An insulating rod of cast epoxy drives the moving contact of a 12 kV vacuum interrupter, and needs an end piece that joins it to the contact's stem and carries 2,400 N of push when closed, and the pull of opening, over 20,000 operations. From the rod's top face, where the epoxy is 40 mm across, the stem's M12 thread begins 50 mm up and its hole ends at 77.5 mm; a lock nut 6 mm thick sits just below the thread, and a fixed copper link with an 18 mm hole surrounds the part between 16 and 22 mm. Inside the epoxy an earthed steel cup begins 89.6 mm below the top face, and the insulation between must withstand a 75 kV impulse; 6,000 a year.

One end of this part is buried in insulation under high voltage and the other is an ordinary screw, so I turn both in one piece from C45 bar and zinc-plate it.

The buried foot is 24 mm across and 34 mm long, which leaves 8 mm of epoxy round it. It ends 49.6 mm from the earthed cup, an average of 75 / 49.6 = 1.5 kV/mm at the impulse. A sharp edge there would concentrate the field, so the foot's lower edge has a 6 mm radius. The push spreads over its end: 2,400 N / 452 mm² = 5.3 MPa. For the opening pull, a groove 10 mm wide and 3 mm deep lets the epoxy lock in behind a steel shoulder. On a foot that is round all over, only the epoxy's bond to the zinc resists turning when the lock nut is tightened, and a bond that slips leaves a gap under high voltage. So the collar above the groove has a straight knurl of 1 mm pitch, 10 mm long and 0.4 mm deep; at 40 N m the epoxy in its 75 grooves, each 0.8 mm wide, takes 40,000 / (12 x 75 x 0.8 x 10) = 5.6 MPa of shear. The knurl's crests are blunt, and it begins 22 mm behind the foot's rounded end, away from the strongest field.

The 12 mm shank passes the link with 3 mm all round and stands 76 mm out of the rod, so 26 mm engage in the stem. The thread is 45 mm long; beyond stem and nut, 13 mm remain for running the nut back during assembly.

The part in OpenSCAD (millimetres):

```openscad
// Rod stud, thread upward. The insulating rod's top face lies at z = 240.

$fn = 96;

STUD_ZS = [200, 316];
STUD_SHOULDER = 234;
KNURL_ZS = [222, STUD_SHOULDER - 2];  // the straight part of the collar
KNURL_GROOVES = 75;  // 1 mm pitch
KNURL_DEPTH = 0.4;

// A quarter arc about a centre, from one angle to another.
function arc(centre, radius, from, to) =
    let (steps = $fn / 4)
    [for (i = [0 : steps])
        let (a = from + (to - from) * i / steps)
        centre + radius * [cos(a), sin(a)]];

// An outline in (radius, z), revolved.
module turned(points) {
    rotate_extrude() polygon(points);
}

// Grooves of 90 degrees that keep the foot from turning in the epoxy; they run out into the wide groove below.
module knurl() {
    translate([0, 0, KNURL_ZS[0] - 1])
        linear_extrude(height = KNURL_ZS[1] - KNURL_ZS[0] + 1)
            for (i = [0 : KNURL_GROOVES - 1])
                rotate(360 * i / KNURL_GROOVES)
                    polygon([[12 - KNURL_DEPTH, 0], [12, -KNURL_DEPTH], [12 + KNURL_DEPTH, 0], [12, KNURL_DEPTH]]);
}

ROD_STUD = concat(
    [[0, STUD_ZS[0]]],
    arc([12 - 6, STUD_ZS[0] + 6], 6, -90, 0),
    [[12, 212], [9, 212], [9, 222], [12, 222]],
    arc([12 - 2, STUD_SHOULDER - 2], 2, 0, 90),
    arc([6 + 2, STUD_SHOULDER + 2], 2, 270, 180),
    [[6, STUD_ZS[1] - 1], [5, STUD_ZS[1]], [0, STUD_ZS[1]]]
);

difference() {
    turned(ROD_STUD);
    knurl();
}
```
